At the open end of a robot's electronics bay, a six-way fuse block has to stand upright, facing out, so that fuses can be changed by hand. Measure from the point on the floor below the middle of the block's back. The block is 84 mm wide and 50 high, with M3 threads in its back 61 mm up and 18 mm to either side. Pushing in a fuse loads it with 40 N toward the bay. The floor has two M4 threads 17 mm into the bay, 16 mm to either side. Three 2.5 mm return leads must pass 16 mm up, at -7, 7 and 21 mm across, counted to the left as seen from the open end, without chafing. Ten robots are built a year, each with one.

The push of 40 N at 61 mm height is what sizes this part. The upright of a plain angle in 3 mm 5052, 56 mm wide, bends by about 0.3 mm; in 2 mm sheet it would be 1.2 mm, which feels loose under the thumb. The foot's own bending adds to either.

It is laser cut, bent once, tumbled and powder coated. The foot runs 26 mm into the bay, behind the block, so nothing sticks out at the open end and the two M4 screws are driven from above. The upright ends 73 mm up, 12 mm above the block's screws. Three 6 mm holes take rubber grommets with a 4 mm bore for the leads. They leave 38 mm of metal, and 40 N x 45 mm gives 32 MPa there. The foot sees about 34 MPa at its screw holes, and both are far below the alloy's yield.

CAD program (CadQuery, mm):

```python
"""Fuse stand."""

import cadquery as cq

CLEAR = {3: 3.4, 4: 4.5, 5: 5.5, 6: 6.6}
PLATE, SHEET = 3, 2  # the two usual gauges; each is bent to an inside radius of its thickness
TUB_Z = 90
TUB_H = 70
GASKET_GAP = 2
TUB_TOP = TUB_Z + TUB_H
LID_Z = TUB_TOP + GASKET_GAP
LID_TOP = LID_Z + SHEET
BUSH_HOLE = 6
FUSES_Z = 225
FUSE_PITCH = 14
FUSE_STAND_W, FUSE_STAND_FOOT, RETURN_Z = 56, 26, 180
FUSE_STAND_SCREWS, FUSE_BLOCK_SCREWS = [(17, -16), (17, 16)], [(-18, 0), (18, 0)]


def holes(d, depth, at, plane="XY", origin=(0, 0, 0)):
    """Cylinders square to the plane."""
    return cq.Workplane(plane, origin=origin).pushPoints(at).circle(d / 2).extrude(depth)


FUSE_WAYS = [(k - 2.5) * FUSE_PITCH for k in range(6)]
RETURN_HOLES = [(y, RETURN_Z - LID_TOP) for y in FUSE_WAYS[2:5]]  # in the fuse stand, for the loads' return leads

middle = FUSES_Z - LID_TOP
top = middle + 12
stand = (
    cq.Workplane("XZ")
    .polyline([(0, 0), (FUSE_STAND_FOOT, 0), (FUSE_STAND_FOOT, PLATE), (PLATE, PLATE), (PLATE, top), (0, top)])
    .close()
    .extrude(FUSE_STAND_W / 2, both=True)
)
stand = stand.edges("|Y").edges(cq.selectors.NearestToPointSelector((0, 0, 0))).fillet(2 * PLATE)
stand = stand.edges("|Y").edges(cq.selectors.NearestToPointSelector((PLATE, 0, PLATE))).fillet(PLATE)
stand = (
    stand.cut(holes(CLEAR[4], PLATE, FUSE_STAND_SCREWS))
    .cut(holes(CLEAR[3], PLATE, FUSE_BLOCK_SCREWS, "YZ", (0, 0, middle)))
    .cut(holes(BUSH_HOLE, PLATE, RETURN_HOLES, "YZ"))
)

result = stand
```
